Between the two end brackets of a small servo motor sits the barrel that holds the wound iron core and leads its heat away. We need 50,000 a year.

Measured from the front joint:
- The brackets' joint faces are 55 mm apart, within 0.05 mm. Each bracket has a spigot of 53.96 mm, 4 mm long, with an O-ring 52 x 1 in a groove of 52.4 mm.
- The steel core is 54.08 mm in diameter and 45 mm long. It enters from the rear, and its front face must stop at 5.5 mm.
- Four M3 screws run from bracket to bracket at x ±12.47, y ±26.74 mm.
- The outside stays within a 60 mm square.
- The core's torque reaches 3.8 N m. About 75 W of heat passes out, with the barrel between 0 and 100 C.
- The joints must keep out water jets.

The section is the same from end to end, so the frame is a 6063-T6 extrusion with the four screw holes already in it. It is sawn and faced, then bored from end to end in one chucking, which keeps both spigots and the core in line.

The bore is 54.00 mm, 0.08 mm under the core. Heated to 140 C it grows 54 × 23e-6 × 120 = 0.15 mm, and the core drops in freely. At 100 C aluminium outgrows steel by 0.05 mm, which leaves 0.03 mm of interference at the nominal sizes. A bore at the top of H7 is 0.03 mm larger and uses that up, so the core is shrunk in with retaining compound, which holds the torque and fills the joint to pass the heat. The torque puts only 3800 / (π × 54 × 45 × 27) = 0.02 N/mm² of shear on it.

A land of 53.3 mm, only 0.5 mm long, stops the core at 5.5 mm. It slopes off toward the front and clears the spigot. Both mouths are opened by 0.3 mm to lead the O-rings in.

The barrel's wall is about 2.6 mm. Four lobes carry the 3.4 mm screw holes, which lie 0.8 mm outside the bore and so outside the seals.

The model, in build123d:

```python
"""Stator frame."""

import functools
import math
from build123d import *

FRONT_L = 20
FRAME_L = 55
BODY_R, FRAME_R, LOBE_R, FACET_ANGLE = 29.8, 29.6, 3.1, 44
FRAME_LINE_ANGLE, FRAME_LINE_R, FRAME_LINE_DEPTH = 15, 1.5, 0.05  # a faint groove along each side of the frame
TIE_R, TIE_ANGLE = 29.5, 25
TIE_X, TIE_Y = TIE_R * math.sin(math.radians(TIE_ANGLE)), TIE_R * math.cos(math.radians(TIE_ANGLE))
TIES = [(TIE_X, TIE_Y), (-TIE_X, TIE_Y), (-TIE_X, -TIE_Y), (TIE_X, -TIE_Y)]
M3_CLEAR = 3.4
CAST_FILLET = 1
FRAME_BORE = 54
LEAD_IN = 0.3
LEAD_IN_L = 0.8
LAND_D, LAND_L, LAND_RAMP = 53.3, 0.5, 1  # the stator's stop in the frame
STACK_AT = 25.5


def sin(degrees):
    return math.sin(math.radians(degrees))


def cos(degrees):
    return math.cos(math.radians(degrees))


def polar(radius, degrees):
    return radius * cos(degrees), radius * sin(degrees)


def half_section(points, rounded=(), radius=CAST_FILLET):
    """The half section (r, z) of a round shape; the corners numbered in rounded get the radius."""
    with BuildSketch(Plane.XZ) as section:
        Polygon(*points, align=None)
        if rounded:
            fillet([section.vertices().sort_by_distance((*points[k], 0))[0] for k in rounded], radius)
    return section.sketch


def barrel(z=0, grow=0, radius=BODY_R, crease=None):
    """The body's outline at z: a circle, and four lobes that join it by tangents or meet it in a crease."""
    r, lobe = radius + grow, LOBE_R + grow
    meets = crease or TIE_ANGLE + math.degrees(math.acos((r - lobe) / TIE_R))
    foot = Vector(r * sin(meets), r * cos(meets))
    reach = foot - Vector(TIE_X, TIE_Y)
    leaves = math.degrees(math.atan2(reach.X, reach.Y) - math.acos(lobe / reach.length))
    shoulder, crown = (TIE_X + lobe * sin(leaves), TIE_Y + lobe * cos(leaves)), (TIE_X, TIE_Y + lobe)
    with BuildSketch(Plane.XY.offset(z)) as outline:
        with BuildLine():
            Line(foot, shoulder)
            RadiusArc(crown, shoulder, lobe)
            mirror(about=Plane.XZ)
            ThreePointArc(foot, (r, 0), (foot.X, -foot.Y))
            mirror(about=Plane.YZ)
            for side in (1, -1):
                Line((-TIE_X, side * crown[1]), (TIE_X, side * crown[1]))
        make_face()
    return outline.sketch


LAND_AT = STACK_AT - FRONT_L
FRAME_PROFILE = [(FRAME_BORE / 2 + LEAD_IN, FRAME_L), (FRAME_BORE / 2, FRAME_L - LEAD_IN_L), (FRAME_BORE / 2, LAND_AT), (LAND_D / 2, LAND_AT), (LAND_D / 2, LAND_AT - LAND_L),
                 (FRAME_BORE / 2, LAND_AT - LAND_L - LAND_RAMP), (FRAME_BORE / 2, LEAD_IN_L), (FRAME_BORE / 2 + LEAD_IN, 0)]


def frame_outline():
    with BuildSketch() as outline:
        add(barrel(radius=FRAME_R, crease=FACET_ANGLE))
        with Locations(*[polar(FRAME_R + FRAME_LINE_R - FRAME_LINE_DEPTH, angle) for angle in (FRAME_LINE_ANGLE, 180 - FRAME_LINE_ANGLE)]):
            Circle(FRAME_LINE_R, mode=Mode.SUBTRACT)
    return outline.sketch


@functools.cache
def make_stator_frame():
    with BuildPart() as frame:
        extrude(frame_outline(), amount=FRAME_L)
        with Locations(*TIES):
            Hole(M3_CLEAR / 2)
        revolve(half_section([(0, FRAME_L), *FRAME_PROFILE, (0, 0)]), Axis.Z, mode=Mode.SUBTRACT)
    return frame.part


result = make_stator_frame()
```
